- Connects a robot's turning neck shaft to the servo that nods its head.
- Datum: the nodding axis, which runs from side to side.
- Servo: horn and idler of 20.5 mm, outer faces 38 mm apart, each with M2.5 threads on a 14 mm circle. Nodding ±15 degrees, its case reaches 13.7 mm below the axis. The head's cradle swings from 16 mm above it.
- Shaft: its flat end is 31 mm below the axis. It has four M3 threads on an 18 mm circle and two 4 mm dowels, 8.75 mm fore and aft of the middle, standing out 4.5 mm.
- Four 3.2 mm cables rise through the shaft's middle.
- The neck's shell grips the fork between lips 25.4 mm apart, fore and aft.
- Head 1.5 kg; 7.8 N m about the shaft and 4.1 N m about the nodding axis at stall.
- 60 a year.

The horn and idler must stay in line and square to the shaft, so I mill the fork from one block of aluminium. A bent strip would spring out of square.

The legs are 4 mm thick and stand 38.1 mm apart, 0.1 mm more than the servo, with a lead-in at the tips. They end 12.5 mm above the axis, clear of the cradle. The width of 25 mm fits between the lips.

The web is 5 mm thick, just enough to hide the dowels. At 7.8 N m each dowel pushes with 7.8 / 0.0175 = 446 N on 4 × 4.5 mm, or 25 MPa. Their holes are reamed to 4.02 mm, and the four M3 screws only hold the fork down.

The web's inner face lies 26 mm below the axis. That leaves 12 mm under the nodding servo, where the cables come out of a bushed 10 mm hole and bend aside. The inner corners have an 8 mm radius, which suits a stout cutter and stiffens the legs' roots.

The model, in build123d:

```python
"""Neck fork. The nodding axis is y, through the origin, and x points up."""

import math
from collections import namedtuple
from build123d import *

CUT = Mode.SUBTRACT
X = Vector(1, 0, 0)
Y = Vector(0, 1, 0)
Bore = namedtuple("Bore", "at along d depth tap ream", defaults=(0, False))  # tap: depth of the thread, whose size is d
Servo = namedtuple("Servo", "w nose tail h horn_d horn_z screw horn_holes horn_taps face_holes side_holes")  # horn_holes: the four of its horn_taps that a fork, pinion or spacer uses


def corners(a, b):
    return [(a, b), (-a, b), (-a, -b), (a, -b)]


def square(circle):
    """Four places on a pitch circle."""
    return corners(circle / math.sqrt(8), circle / math.sqrt(8))


def polar(radius, angle):
    return radius * math.cos(math.radians(angle)), radius * math.sin(math.radians(angle))


TAP_DRILL = {2: 1.6, 2.5: 2.05, 3: 2.5, 4: 3.3, 5: 4.2, 6: 5, 8: 6.8}
CLEAR = {2: 2.4, 2.5: 2.9, 3: 3.4, 4: 4.5, 5: 5.5, 6: 6.6, 8: 9}
SERVO_W, SERVO_NOSE, SERVO_TAIL, SERVO_H, HORN_D, HORN_Z = 28.5, 11.25, 35.25, 34, 20.5, 19
HORN_CIRCLE = 14
HORN_HOLES, HORN_TAPS = square(HORN_CIRCLE), [polar(HORN_CIRCLE / 2, 45 * k) for k in range(8)]
FACE_HOLES = [(x, y) for x in (-8, 14) for y in (-11, 11)]
SIDE_HOLES = [(4, 6), (28, -6), (28, 6), (4, -6)]
STANDARD = Servo(SERVO_W, SERVO_NOSE, SERVO_TAIL, SERVO_H, HORN_D, HORN_Z, 2.5, HORN_HOLES, HORN_TAPS, FACE_HOLES, SIDE_HOLES)
SERVO_PLAY, MOUTH = 0.1, 0.6  # in forks and cradles; their lead-in
FORK_DEPTH, FORK_W, FORK_WEB, FORK_LEG, FORK_CABLE_HOLE = 26, 25, 5, 4, 10
FORK_FILLET, FORK_CORNERS = 8, {"shoulder": 15, "neck": 10}
FORK_BACK = -FORK_DEPTH - FORK_WEB
SHAFT_HOLES = square(18)
DOWEL = (4, 12)
DOWEL_R = 8.75
DOWEL_PLAY = 0.02
SHAFT_DOWELS = [(0, DOWEL_R), (0, -DOWEL_R)]
FORK_DOWELS = {"shoulder": [(y, x) for x, y in SHAFT_DOWELS], "neck": SHAFT_DOWELS}


def drilled(bores):
    """Drilled, reamed and tapped holes with their drill points."""
    for bore in bores:
        core = (TAP_DRILL[bore.d] if bore.tap else bore.d) / 2
        thread = [(bore.d / 2, -1), (bore.d / 2, bore.tap), (core, bore.tap)] if bore.tap else [(core, -1)]
        with BuildSketch(Plane(bore.at, z_dir=bore.along).location * Plane.XZ.location) as section:
            Polygon((0, -1), *thread, (core, bore.depth), (0, bore.depth + core * math.tan(math.radians(31))), align=None)
        revolve(section.sketch, Axis(bore.at, bore.along), mode=CUT)


BOTH = (1, -1)


def fork_bores(servo, kind):
    face = servo.horn_z + SERVO_PLAY / 2 + FORK_LEG
    return ([Bore((x, s * face, z), -s * Y, CLEAR[servo.screw], FORK_LEG + 1) for s in BOTH for x, z in servo.horn_holes]
            + [Bore((FORK_BACK, y, z), X, d, FORK_WEB + 1) for d, places in ((CLEAR[3], SHAFT_HOLES), (FORK_CABLE_HOLE, [(0, 0)])) for y, z in places]
            + [Bore((FORK_BACK, y, z), X, DOWEL[0] + DOWEL_PLAY, FORK_WEB + 3, ream=True) for y, z in FORK_DOWELS[kind]])


servo = STANDARD
kind = "neck"

inside, tip = servo.horn_z + SERVO_PLAY / 2, FORK_W / 2
leg = [(FORK_BACK, inside + FORK_LEG), (tip, inside + FORK_LEG), (tip, inside + MOUTH), (tip - 2 * MOUTH, inside), (-FORK_DEPTH, inside)]
with BuildPart() as p:
    with BuildSketch() as section:
        Polygon(*leg[::-1], *((x, -y) for x, y in leg), align=None)
        fillet(section.vertices().group_by(Axis.X)[1], FORK_FILLET)
        fillet(section.vertices().group_by(Axis.X)[0], FORK_CORNERS[kind])
    extrude(amount=FORK_W / 2, both=True)
    drilled(fork_bores(servo, kind))

result = p.part
```
